Two openings in our outdoor transformer radiator need a threaded seat for a G 1/2 plug: the air release at the top and the sump drain at the bottom. One design must serve both. The plug has 14 mm of thread under a 26 mm collar, and seals on a copper ring 26 mm across and 1.5 mm thick. At the air release it goes in 18 degrees off level, with the ring hanging loose on it. Each socket sits over a 28 mm port. The sump's port is in the underside of an 88.9 mm pipe with a 3.2 mm wall. The other is in a flat cover, 4 mm thick and 85 mm across, 22 mm off its centre. Nothing may stand into the oil space. Oil reaches 105 °C at 1 bar, with a leak test at 2.5 bar. Plan for 2,000 sockets a year.

One turned socket of S235 bar fits both places, and it welds to pipe and cover alike. A 27.8 mm pilot centres it in the port. The pilot is 3 mm long, so it ends inside even the 3.2 mm pipe wall.

The body is 32 mm across. On the cover that leaves 42.5 - 22 - 16 = 4.5 mm for the weld. On the round pipe the flat shoulder stands 3 mm off at the sides, which a fillet can close. A 40 mm body would stand off by almost 5 mm.

The plug reaches 14 - 1.5 = 12.5 mm past the ring seat, so 16 mm of thread is enough. The thread stops 8 mm short of the shoulder, away from the heat of the weld.

The ring seat is 26.4 mm wide, only 0.2 mm clear of the ring on each side. A hanging ring would catch on its edge, so a cone leads in from 30 mm.

CAD program (OpenSCAD, mm):

```openscad
// Plug socket.

$fn = 96;

PILOT_D = 27.8;
PILOT_L = 3;
PLUG_D = 20.955;
PLUG_CORE = 19.15;
// a cone leads the hanging ring into its seat
RING_SEAT_D = 26.4;
RING_SEAT_H = 4;
LEAD_D = 30;
LEAD_ANGLE = 30;
PLUG_THREAD = 16;
SOCKET_D = 32;
SOCKET_L = 28;
eps = 0.01;

// Radius and height of a plug's lead-in and ring seat, from the mouth inward.
function port_profile(seat) =
    let (lead = (LEAD_D - RING_SEAT_D) / 2 / tan(LEAD_ANGLE))
    [[LEAD_D / 2, 0], [RING_SEAT_D / 2, -lead], [RING_SEAT_D / 2, -seat]];

d = SOCKET_D;
length = SOCKET_L;
seat = RING_SEAT_H;

tapped = -seat - PLUG_THREAD;
end = -length - PILOT_L;

module bore() {
    rotate_extrude()
        polygon(concat(
            [[0, eps], [LEAD_D / 2, eps]],
            port_profile(seat),
            [[PLUG_D / 2, -seat], [PLUG_D / 2, tapped],
             [PLUG_CORE / 2, tapped], [PLUG_CORE / 2, end - eps], [0, end - eps]]
        ));
}

difference() {
    union() {
        cylinder(d = d, h = length);
        translate([0, 0, -PILOT_L])
            cylinder(d = PILOT_D, h = PILOT_L + eps);
    }
    translate([0, 0, length])
        bore();
}
```
